A 52 g battery pack, 45 mm long and 21 mm wide with rounded lower edges, is strapped to the deck of a small walking robot. Something has to sit beneath it, to keep the strap tight and the pack off the screws. From the pack's centre, the strap's slots leave a strip of deck free to 9.9 mm either side across its width. Two screw heads, 3.5 mm across and 1.3 mm high, stand on the deck 19.25 mm either way along its length. The robot rocks about 25° to each side at every step. One piece a year is enough.

The strap stays tight only if something under the pack springs back, so the pad is foam, cut from 4 mm sheet. Drawn down by about 30%, it holds the pack 2.8 mm above the deck, 1.5 mm clear of the screw heads, and its grip keeps the pack from sliding as the robot rocks.

It is 32 mm long, ending 1.5 mm short of the heads, so it lies flat on the deck. At 18 mm wide it fits between the strap's slots with about 1 mm to spare on each side. The corners are rounded to 2 mm.

The model, in FreeCAD:

```python
"""Battery pad."""

import FreeCAD as App
import Part
from FreeCAD import Vector

FOAM_L, FOAM_W, FOAM_T = 32, 18, 4

pad = Part.makeBox(FOAM_L, FOAM_W, FOAM_T, Vector(-FOAM_L / 2, -FOAM_W / 2, 0))
corners = [e for e in pad.Edges if e.BoundBox.ZLength > FOAM_T / 2]
pad = pad.makeFillet(2, corners)

result = pad
Part.show(result)
```
